The battery bay of a rental truck needs a hinged cover that also carries a touch screen. The hinge axis is the datum: u runs forward from it, y to the right when facing forward.

- Cover the bay from u = 2 to 542 and rest on 8 mm side plates with outer faces at y = ±400. Their tops lie 22 mm below the hinge axis; the hinge leaves' mounting face is 7 mm below it.
- Hinges: M6 screws at u = 22, y = ±232 and ±268.
- Latch: 22 mm body at u = 514, y = 0.
- Finger pull: opening 100 mm across the truck and 40 mm along it, at u = 484, y = −200, with M4 screws 120 mm apart.
- Screen feet: M5 at u = 88, 208 and 328, y = 128. Its lead uses a 24 mm bush at u = 98, y = 215.
- Stiffeners will be welded below.
- 200 a year.

Sheet steel, cut and folded, fits both the shape and the quantity. I choose 2 mm DC01, which folds to a tight radius and takes welded stiffeners.

The top lies 7 mm below the hinge axis and the side plates 22 mm below, so the edges are folded down 15 mm. The side flanges stand on the plates' top edges and stiffen the short sides; the front flange stiffens the long front edge and closes the bay. The rear edge stays flat. The corners are left open by 4 mm, so the folds do not tear or collide.

Sheet this thin cannot hold an M6 thread, so the four hinge holes are 8.7 mm, to take clinch nuts pressed in from below. The latch, pull, screen and cable openings are cut in the same laser run as the outline. The sheet weighs about 7 kg, light enough to lift by hand.

The model, in CadQuery:

```python
"""Lid, drawn upside down: x runs aft, with the hinge axis at x = 664 (x = 664 - u); y is the brief's y reversed; z runs down from the top face."""

import cadquery as cq

HALF = 400
BOTH = (-1, 1)
CLEAR = {3: 3.4, 4: 4.5, 5: 5.5, 6: 6.6, 8: 9, 10: 11, 12: 13.5, 16: 17.5}
PANEL_HOLE = 22.5
CABLE_HOLE = 24


def grid(xs, ys):
    return [(x, y) for x in xs for y in ys]


CLINCH = {5: (6.4, 8.7, 2), 6: (8.7, 11, 4)}  # shank, body, height
LID_H, LID_FRONT, LID_REAR = 15, 122, 662  # the flanges' height; the front and rear edges in x
HINGE_Y = 250
HINGE_HOLES = (-18, 18)
LID_HINGE = LID_REAR + 2
HINGE_LEAF = 22  # from the hinge's axis to its screws
SHEET_T = 2
LATCH_S = 150
PULL_AT, PULL_W, PULL_L, PULL_SCREWS = (180, -200), 40, 100, grid((0,), (-60, 60))  # a flush finger pull
SCREEN_S = 456
SCREEN_Y = 160
SCREEN_FEET = (-120, 0, 120)
SCREEN_FOOT_Z = 32
LID_CABLE = (SCREEN_S + 110, SCREEN_Y + 55)
HINGE_SCREWS = [(LID_HINGE - HINGE_LEAF, side * HINGE_Y + y) for side in BOTH for y in HINGE_HOLES]


def pan(x0, x1, half, deep):
    """A sheet tray with open corners: flanges along both sides and at x0."""
    t, corner = SHEET_T, 2 * SHEET_T
    front = (
        cq.Workplane("XZ")
        .moveTo(x0, deep)
        .lineTo(x0, corner)
        .tangentArcPoint((x0 + corner, 0), relative=False)
        .lineTo(x1, 0)
        .lineTo(x1, t)
        .lineTo(x0 + corner, t)
        .tangentArcPoint((x0 + t, corner), relative=False)
        .lineTo(x0 + t, deep)
        .close()
        .extrude(half - corner, both=True)
    )
    sides = (
        cq.Workplane("YZ", origin=(x0 + corner, 0, 0))
        .moveTo(-half, deep)
        .lineTo(-half, corner)
        .tangentArcPoint((-half + corner, 0), relative=False)
        .lineTo(half - corner, 0)
        .tangentArcPoint((half, corner), relative=False)
        .lineTo(half, deep)
        .lineTo(half - t, deep)
        .lineTo(half - t, corner)
        .tangentArcPoint((half - corner, t), relative=False)
        .lineTo(-half + corner, t)
        .tangentArcPoint((-half + t, corner), relative=False)
        .lineTo(-half + t, deep)
        .close()
        .extrude(x1 - x0 - corner)
    )
    return front.union(sides)


def make_lid():
    s, y = PULL_AT[0], -PULL_AT[1]
    pull = cq.Workplane("XY").box(PULL_W, PULL_L, 6).edges("|Z").fillet(6).translate((s, y, 2))
    holes = (
        cq.Workplane("XY")
        .pushPoints(HINGE_SCREWS)
        .circle(CLINCH[6][0] / 2)
        .pushPoints([(LATCH_S, 0)])
        .circle(PANEL_HOLE / 2)
        .pushPoints([(s, y + v) for _, v in PULL_SCREWS])
        .circle(CLEAR[4] / 2)
        .pushPoints([(SCREEN_S + x, SCREEN_FOOT_Z - SCREEN_Y) for x in SCREEN_FEET])
        .circle(CLEAR[5] / 2)
        .pushPoints([(LID_CABLE[0], -LID_CABLE[1])])
        .circle(CABLE_HOLE / 2)
        .extrude(LID_H)
    )
    return pan(LID_FRONT, LID_REAR, HALF, LID_H).cut(pull).cut(holes)


result = make_lid()
```
